- One of two frames that hold a battery above the rear wheel of a cargo tricycle, with a light top plate over it.
- Datum: rear axle centre, heights upward.
- Feet: on the outer faces of two steel dropout plates, 147.7 mm apart, starting 28 mm above the axle. One frame stands 13 mm ahead of the axle and one 13 mm behind, each leaning 12 degrees away from the other.
- Battery tray: steel, 147.7 mm wide, held between the sides with its underside 337 mm above the axle.
- Battery: 130 mm wide, top at 412 mm. It slides out rearward through the frame, and a hand needs about 30 mm above it.
- Load: battery and dock, 4 kg, with the steel tray and top plate, 2 kg, in 5 g bumps: 300 N over both frames.
- Rain and salt.
- 600 a year.

The battery has to pass through, so the frame is an upside-down U with nothing across its middle. I bend it from S355 tube, 9.525 x 1.5 mm, in one piece with two bends. It is then welded to the dropouts and tray and powder coated.

The legs' centres are 157.2 mm apart. That puts their inner sides exactly 147.7 mm apart, so they lie flat against both dropouts and against the tray's sides without joggles.

Each leg is 432 mm to the corner. With the 12 degree lean, the crossbar's underside comes about 446 mm above the axle, 34 mm over the battery. The bends have a 35 mm radius, 3.7 times the diameter, which suits an ordinary bender. They begin about 416 mm up, so the opening keeps its full width past the battery's top.

Strength is no issue: 75 N a leg on 38 mm² is 2 MPa. The tray hangs on the leg's side, 4.8 mm off its middle, and that adds 75 × 4.8 / 66 mm³ = 5 MPa in bending. A sideways jolt counts for more: at 1 g it puts 15 N on each leg, about 290 mm above the dropout's top edge. Even with no help from the crossbar, that is 15 × 290 / 66 = 66 MPa, against a yield of 355 MPa.

The part in FreeCAD (millimetres):

```python
"""Rack hoop, drawn upright, without its lean. Its feet end at z = 0, which is 28 mm above the rear axle."""

import math

import FreeCAD as App
import Part
from FreeCAD import Vector

THICK = 6.35
REAR_SPACING = 135
DROP_OUT = REAR_SPACING / 2 + THICK
RACK_D = 9.525
RACK_WALL = 1.5
RACK_R = 35
RACK_L = 432

x = DROP_OUT + RACK_D / 2


def bend(start, centre, end, side):
    d = RACK_R * math.sqrt(0.5)
    return Part.Arc(start, centre + Vector(side * d, 0, d), end).toShape()


p1 = Vector(-x, 0, 0)
p2 = Vector(-x, 0, RACK_L - RACK_R)
p3 = Vector(-x + RACK_R, 0, RACK_L)
p4 = Vector(x - RACK_R, 0, RACK_L)
p5 = Vector(x, 0, RACK_L - RACK_R)
p6 = Vector(x, 0, 0)

path = Part.Wire([
    Part.makeLine(p1, p2),
    bend(p2, Vector(-x + RACK_R, 0, RACK_L - RACK_R), p3, -1),
    Part.makeLine(p3, p4),
    bend(p4, Vector(x - RACK_R, 0, RACK_L - RACK_R), p5, 1),
    Part.makeLine(p5, p6),
])


def rod(radius):
    profile = Part.Wire([Part.makeCircle(radius, p1)])
    return path.makePipeShell([profile], True, False)


result = rod(RACK_D / 2).cut(rod(RACK_D / 2 - RACK_WALL))

Part.show(result)
```
